This part closes the nose of a router spindle: it clamps the outer rings of the front bearings and forms the fixed half of a dust seal. Lengths run rearward from a datum plane at the spindle's front.

- Bearings: two, 62 mm outside, front face at 9 mm. Touch the outer ring only, outside 56 mm diameter. Each bearing may be 0.25 mm narrow.
- Housing: steel, with a male M80 x 1.5 thread from 9.7 to 18.5 mm and a flange face at 21 mm.
- Flange screws: their recesses begin at 102 mm diameter and must stay open.
- Turning parts: a locknut 51 mm across, from 1 to 9 mm; a dust cover with a 72 mm disc ending 0.4 mm ahead of the datum and a 66 mm step ending at 1 mm. Keep 0.3 mm clear radially and 0.4 mm axially.
- Load: clamping only. Cutting thrust and preload push the bearings rearward.
- Surroundings: chips, fine dust, spray; about 30 K of warming.
- 2,000 a year.

Clamping by one central thread leaves the front free of screws, so the cap is a ring that screws onto the housing. It is turned from C45, like the housing a steel. An aluminium thread would open by 80 × 11.5e-6 × 30 = 0.03 mm when warm. Nickel plating protects it from spray.

A face at 9 mm presses on the outer ring. Inside 56 mm diameter it is cut back by 0.5 mm, clear of the turning parts of the bearing. The cap ends at 20.3 mm, 0.7 mm before the flange, and has the same room ahead of the housing's nose. Two narrow bearings use up 0.5 mm of that, and the cap still clamps.

The front has a 66.6 mm recess, 1.4 mm deep, and behind it a 51.6 mm bore. With the dust cover and locknut they form a stepped gap that nothing rubs in.

Four 4 mm holes for a pin spanner lie in the floor of the recess, where the dust cover hides them from chips. The outside is 100 mm, which leaves the flange screws within reach.

The model, in build123d:

```python
"""Front cap. Screws on the housing's nose and clamps the outer rings."""

from build123d import *

EDGE = 0.5
RELIEF_W, RELIEF_DEEP = 2.5, 0.3  # run-out for threading tool and grinding wheel
FACE_GAP, RING_GAP = 0.4, 0.3  # labyrinth
SEAM = 0.2  # the smallest chamfers and gaps
DUST_AT = -6
DUST_L = 7
STEP_D = 66  # labyrinth step
LOCKNUT_D = 51
LOCKNUT_L = 8
PIN_HOLES, PIN_D, PIN_DEEP = 4, 4, 3.5  # for a pin spanner
LOCKNUT_AT = DUST_AT + DUST_L
FRONT_OUTER_D = 56
FRONT_AT = LOCKNUT_AT + LOCKNUT_L
CAP_D = 100
CAP_L = 21
CAP_THREAD, CAP_CIRCLE = 80, 59  # M80 x 1.5
TAKE_UP = 0.7  # behind the cap, as each bearing may be 0.25 narrow
FLIP = Rot(180, 0, 0)


def half_section(*corners):
    """The sketch of a turned piece. A corner is (diameter, z) or (diameter, z, chamfer)."""
    with BuildSketch(Plane.XZ) as sketch:
        Polygon(*[(d / 2, z) for d, z, *_ in corners], align=None)
        for d, z, size in (corner for corner in corners if len(corner) == 3):
            chamfer(sketch.vertices().sort_by_distance((d / 2, z))[0], size)
    return sketch.sketch


def groove(d_from, d_floor, d_to, z, width=RELIEF_W):
    """The corners of a groove from z on; a negative width runs toward the nose."""
    return [(d_from, z), (d_floor, z), (d_floor, z + width), (d_to, z + width)]


step, floor, bore, end = STEP_D + 2 * RING_GAP, LOCKNUT_AT + FACE_GAP, LOCKNUT_D + 2 * RING_GAP, CAP_L - TAKE_UP
with BuildPart() as cap:
    revolve(half_section((step, 0), (CAP_D, 0, EDGE), (CAP_D, end, EDGE), (CAP_THREAD, end, SEAM),
                         *groove(CAP_THREAD, CAP_THREAD + 2 * RELIEF_DEEP, FRONT_OUTER_D, FRONT_AT + RELIEF_W, -RELIEF_W),
                         (FRONT_OUTER_D, FRONT_AT - EDGE), (bore, FRONT_AT - EDGE), (bore, floor), (step, floor)), Axis.Z)
    with Locations(Pos(0, 0, floor) * FLIP), PolarLocations(CAP_CIRCLE / 2, PIN_HOLES):
        Hole(PIN_D / 2, PIN_DEEP)

result = cap.part
```
